An idler gear in each cheek of a robot's wrist needs something to turn on.

The cheek is cast iron, with a round boss 31 mm in diameter. Its face is the datum. In the boss is a reamed 20 H7 hole, 23 deep. The gear runs from 3 to 21 mm above the face on a single 6204 bearing, 20 × 47 × 14, which lies from 3 to 17. A cover leaves 29 mm of room above the face.

The teeth on both sides push the gear the same way, with 2.7 kN together at peak, in either direction. The outer ring turns and the inner ring stands still. The gear must come off for service without disturbing the boss. Two per robot makes 600 a year.

The inner ring stands still, so a fixed pin is enough. I turn it from C45 bar, 44 long, and grind both seats.

Its foot is 20.04 in diameter and 22 long. Pressed into the H7 hole it holds by its fit alone, and it stops 1 mm short of the hole's full depth, so the collar seats first. That collar, 26 across and 3 thick, rests on the boss and sets the bearing's height. At 26 it touches only the inner ring.

Above it the bearing's seat is ground to 20.012. A circlip in a 19 mm groove, just above the bearing, keeps the gear on. The inner ring is tight on its seat, so once the circlip is off, a puller that bears on the pin's end draws the gear off while the pin stays in place.

The load acts 12 mm above the boss: 2.7 × 12 = 32 N m, which is about 40 MPa in a 20 mm pin.

CAD program (CadQuery, mm):

```python
"""Idler pin. z points out of the boss, whose face lies at z = 6."""

import cadquery as cq

LEAD = 0.5  # lead-in chamfer
TIGHT = 0.012  # on a shaft's bearing seat; k6 at 20 mm

CHEEK_BOSS = 144
CROSS_BEARINGS = (84, 126)  # where the two bearings of the shaft next to the idler start, from the wrist's middle, as CHEEK_BOSS is
SMALL_BEARING = (25, 47, 12)  # 6005
PIN_CLIP = (19, 1.3)

GEAR_FACE = CROSS_BEARINGS[1] + SMALL_BEARING[2]
GEAR_HUB = 9
GEAR_END = 27
IDLER_BEARING = (20, 47, 14)  # 6204
IDLER_FOOT = 20.04  # s6, pressed into a reamed H7 hole

boss = CHEEK_BOSS - GEAR_FACE
start = boss - 22
end = GEAR_END + 1
foot = IDLER_FOOT / 2
collar = 26 / 2
seat = (20 + TIGHT) / 2

pin = (
    cq.Workplane("XZ")
    .polyline([
        (0, start),
        (foot - LEAD, start),
        (foot, start + LEAD),
        (foot, boss),
        (collar - LEAD, boss),
        (collar, boss + LEAD),
        (collar, GEAR_HUB - LEAD),
        (collar - LEAD, GEAR_HUB),
        (seat, GEAR_HUB),
        (seat, end - LEAD),
        (seat - LEAD, end),
        (0, end),
    ])
    .close()
    .revolve(360, (0, 0), (0, 1))
)

d, width = PIN_CLIP
groove = (
    cq.Workplane("XY", origin=(0, 0, GEAR_HUB + IDLER_BEARING[2]))
    .circle(d / 2 + 6)
    .circle(d / 2)
    .extrude(width)
)

result = pin.cut(groove)
```
